Between the robot's collision sensor and its welding head we need a spacer, round which a loose coil of cables winds and unwinds as the tool turns. Distances count forward from the sensor's Ø104 front face.

- Sensor: six M8 threads on a 62 mm circle, the first 15° from the x axis, and two 6 mm dowels at x ±45. Its plug is in the middle of the face, and the cable must get out forward.
- Head plate: at 70 mm, fixed by M8 screws from the front at x ±15, y ±62, with 6 mm dowels at x 0, y ±62.
- Coil: closes to 66 mm from the axis over the first 54 mm. Further forward its cables pass at 77 mm or more.

Design for the full 50 kg payload, with its centre 55 mm ahead of the sensor's face and 100 mm off the axis. The tool point must return when the head is refitted. 150 a year.

The coil needs a smooth round body, so this is a turned piece, in 6061-T6 with a black anodised skin. The body is Ø104 and leaves 14 mm to the coil at its tightest. A Ø144 × 16 flange at the front, beyond the coil's room, takes the head plate's M8 threads and dowels.

From the front it is bored Ø84, which leaves a 10 mm wall and a 15 mm floor. The six sensor screws are driven from inside, and the sensor's cable leaves by a Ø32 hole in the floor. Just ahead of the floor the load's lever is √(40² + 100²) = 108 mm, which gives 53 N m and only about 1 MPa in the wall, so stiffness and room for the screws set the sizes. All dowel holes are reamed H7.

The part in build123d (millimetres):

```python
"""Coil hub. It carries the head beyond the coil; the sensor's cable leaves through it."""

import math
from dataclasses import dataclass, replace
from build123d import *

STAND_H = 160
SHOULDER_X, SHOULDER_Z = 240, 545  # from the swing axis and the base's sole
LOWER_ARM = 840
OFFSET = 150  # of the forearm above the elbow axis
FOREARM = 950
FLANGE_X = 175  # wrist centre to tool flange
SWING, SHOULDER, ELBOW, ROLL, BEND, TURN = -26, 42, 16, 20, 80, 8
ROLL_ZERO = 90  # with the roll at zero, the bend's axis stands upright and the conduit's support lies on top
BASE = Pos(0, 0, STAND_H) * Rot(0, 0, -90)
TURRET = BASE * Rot(0, 0, SWING)
ARM = TURRET * Pos(SHOULDER_X, 0, SHOULDER_Z) * Rot(0, SHOULDER, 0)
CASING = ARM * Pos(0, 0, LOWER_ARM) * Rot(0, ELBOW, 0)
FORE = CASING * Pos(0, 0, OFFSET) * Rot(ROLL_ZERO + ROLL, 0, 0)
WRIST = FORE * Pos(FOREARM, 0, 0)
FORK = WRIST * Rot(0, BEND, 0)
TOOL = FORK * Pos(FLANGE_X, 0, 0) * Rot(TURN, 0, 0)
MOUNT_X = -190  # where axis 6 meets the welding head
HEAD = TOOL * Rot(0, 0, -90) * Pos(-MOUNT_X, 0, 0)  # x runs along the beam, y away from the flange, z toward the head's underside
PITCH = {3: 0.5, 4: 0.7, 5: 0.8, 6: 1, 8: 1.25, 10: 1.5, 12: 1.75, 16: 2, 20: 2.5}
TAP_DRILL = {3: 2.5, 4: 3.3, 5: 4.2, 6: 5, 8: 6.8, 10: 8.5, 12: 10.2, 16: 14, 20: 17.5}
CLEARANCE = {3: 3.4, 4: 4.5, 5: 5.5, 6: 6.6, 8: 9, 10: 11, 12: 13.5, 16: 17.5, 20: 22}
COUNTERBORE = {3: 6.5, 4: 8, 5: 10, 6: 11, 8: 15, 10: 18, 12: 20, 16: 26, 20: 33}
CLINCH = {5: (6.4, 8.7, 2), 6: (8.7, 11, 4)}  # self-clinching nuts: shank, body, height
WAYS = {"+x": (1, 0, 0), "-x": (-1, 0, 0), "+y": (0, 1, 0), "-y": (0, -1, 0), "+z": (0, 0, 1), "-z": (0, 0, -1)}


def facing(way, x=0, y=0, z=0, turn=0):
    """The plane through (x, y, z) that looks that way. Its first axis is x (y where it looks along x), turned by turn."""
    plane = Plane((x, y, z), x_dir=(0, 1, 0) if way[1] == "x" else (1, 0, 0), z_dir=WAYS[way])
    return Plane(plane.location * Rot(0, 0, turn))


def flipped(plane):
    return Plane(plane.origin, x_dir=plane.x_dir, z_dir=-plane.z_dir)


def polar(radius, angle):
    return radius * math.cos(math.radians(angle)), radius * math.sin(math.radians(angle))


def ring(circle, count, start=0):
    return tuple(polar(circle / 2, start + 360 * k / count) for k in range(count))


def corners(w, h):
    return (w / 2, h / 2), (-w / 2, h / 2), (-w / 2, -h / 2), (w / 2, -h / 2)


def outline(plane, points, radius=0):
    """A polygon's sketch, with its corners rounded."""
    with BuildSketch(plane) as sketch:
        with BuildLine():
            Polyline(*points, close=True)
        make_face()
        if radius:
            fillet(sketch.vertices(), radius)
    return sketch.sketch


def turned(profile, plane=Plane.XY, mode=Mode.ADD):
    """Revolves the (radius, height) profile about the plane's normal."""
    section = Plane(plane.origin, x_dir=plane.x_dir, z_dir=-plane.y_dir)
    return revolve(outline(section, profile), Axis(plane.origin, plane.z_dir), mode=mode)


def stepped(outside, inside=(), z=0, edge=0.5, sharp=None):
    """The profile of a turned piece. outside and inside: (diameter, up to this height) from z upward; every outer corner is chamfered, but for those at the height sharp."""
    def chain(steps):
        return [p for (d, top), low in zip(steps, [z, *(s[1] for s in steps)]) for p in ((d / 2, low), (d / 2, top))]

    points = chain(outside) + chain(inside or [(0, outside[-1][1])])[::-1]
    profile = []
    for a, b, c in zip(points[-1:] + points, points, points[1:] + points[:1]):
        u, v = Vector(b) - Vector(a), Vector(c) - Vector(b)
        size = min(edge, 0.4 * u.length, 0.4 * v.length)
        if b[0] and b[1] != sharp and u.cross(v).Z > 0 and size >= 0.2:
            profile += [tuple(Vector(b) - u.normalized() * size)[:2], tuple(Vector(b) + v.normalized() * size)[:2]]
        else:
            profile.append(b)
    return profile


@dataclass(frozen=True)
class Holes:
    """Drilled to depth. kind: "drill", "tap" (d is the thread), "ream" or "flat" (a counterbore). over: metal above the plane; tip: the drill's angle."""
    plane: Plane
    points: tuple
    d: float
    depth: float
    kind: str = "drill"
    through: bool = False
    over: float = 0
    tip: float = 140

    @property
    def drilled(self):
        return self.depth + (3 * PITCH[self.d] if self.kind == "tap" and not self.through else 0)

    def solids(self):
        r, core = self.d / 2, TAP_DRILL[self.d] / 2 if self.kind == "tap" and not self.through else self.d / 2
        point = 0 if self.through or self.kind == "flat" else core / math.tan(math.radians(self.tip / 2))
        side = [(r, self.over), (r, -self.depth)] + [(core, -self.depth), (core, -self.drilled)] * (core < r)
        hole = Solid.revolve(outline(Plane.XZ, [(0, self.over), *side, (0, -self.drilled - point)]).face(), 360, Axis.Z)
        return [self.plane.location * Pos(p) * hole for p in self.points]


def machine(*features):
    for feature in features:
        add(feature.solids(), mode=Mode.SUBTRACT)


@dataclass(frozen=True)
class Bolting:
    """A pattern of screws. plane: the joint face in the link's frame, looking toward the heads; grip: from there to the heads."""
    frame: Location
    plane: Plane
    points: tuple
    m: int
    length: int
    grip: float
    kind: str = "ISO4762"

    def tapped(self, through=0):
        return Holes(self.plane, self.points, self.m, through or math.ceil(self.length - self.grip + 2 * PITCH[self.m]), "tap", bool(through))

    def clear(self, over=0):
        return Holes(self.plane.offset(self.grip), self.points, CLEARANCE[self.m], self.grip, through=True, over=over)

    def sunk(self, depth, over=0):
        return Holes(self.plane.offset(self.grip + depth), self.points, COUNTERBORE[self.m], depth, "flat", over=over)

    def clinched(self, t):
        return Holes(self.plane, self.points, CLINCH[self.m][0], t, through=True)

    def nuts(self, t):
        return [self.frame * self.plane.location * Pos(*p, -t) * Rot(180, 0, 0) for p in self.points]

    def places(self):
        return [self.frame * self.plane.location * Pos(*p, self.grip) for p in self.points]


@dataclass(frozen=True)
class Pinning:
    """Dowels, half on each side of a joint face; of two, the second is a diamond pin. plane: that face, looking away from the piece that they are pressed into."""
    frame: Location
    plane: Plane
    points: tuple
    d: int = 6
    length: int = 16

    def seats(self, through=0):
        return Holes(self.plane, self.points, self.d, through or self.length / 2, "ream", bool(through))

    def mates(self, through=0):
        return Holes(flipped(self.plane), tuple((x, -y) for x, y in self.points), self.d, through or self.length / 2 + 0.5, "ream", bool(through))

    def place(self, k):
        """Its x points away from the first dowel."""
        x, y = (b - a for a, b in zip(self.points[0], self.points[k]))
        return self.frame * self.plane.location * Pos(*self.points[k], -self.length / 2) * Rot(0, 0, math.degrees(math.atan2(y, x)))


SENSOR_T = 45
HUB_D, HUB_L, HUB_BACK, HUB_FLANGE = 104, 70, 15, 16
COIL_HUB = stepped([(HUB_D, HUB_L - HUB_FLANGE), (144, HUB_L)], [(32, HUB_BACK), (84, HUB_L)], edge=1.5)
SENSOR_FACE = facing("+x", SENSOR_T)
HEAD_PLATE_T = 20
HUB_SCREWS = Bolting(TOOL, SENSOR_FACE, ring(62, 6, 15), 8, 30, HUB_BACK)
HUB_FRONT = facing("+y", MOUNT_X, SENSOR_T + HUB_L)
HEAD_PLATE_SCREWS = Bolting(HEAD, HUB_FRONT, corners(30, 124), 8, 35, HEAD_PLATE_T)
SENSOR_PINS = Pinning(TOOL, flipped(SENSOR_FACE), ((-45, 0), (45, 0)))
HUB_PINS = Pinning(HEAD, HUB_FRONT, ((0, -62), (0, 62)))
COIL_HUB_HOLES = (replace(HUB_SCREWS.clear(), plane=Plane.XY.offset(HUB_BACK)), replace(SENSOR_PINS.seats(), plane=facing("-z")),
                  *(replace(holes, plane=Plane.XY.offset(HUB_L)) for holes in (HEAD_PLATE_SCREWS.tapped(HUB_FLANGE), HUB_PINS.seats())))

with BuildPart() as hub:
    turned(COIL_HUB)
    machine(*COIL_HUB_HOLES)

result = hub.part
```
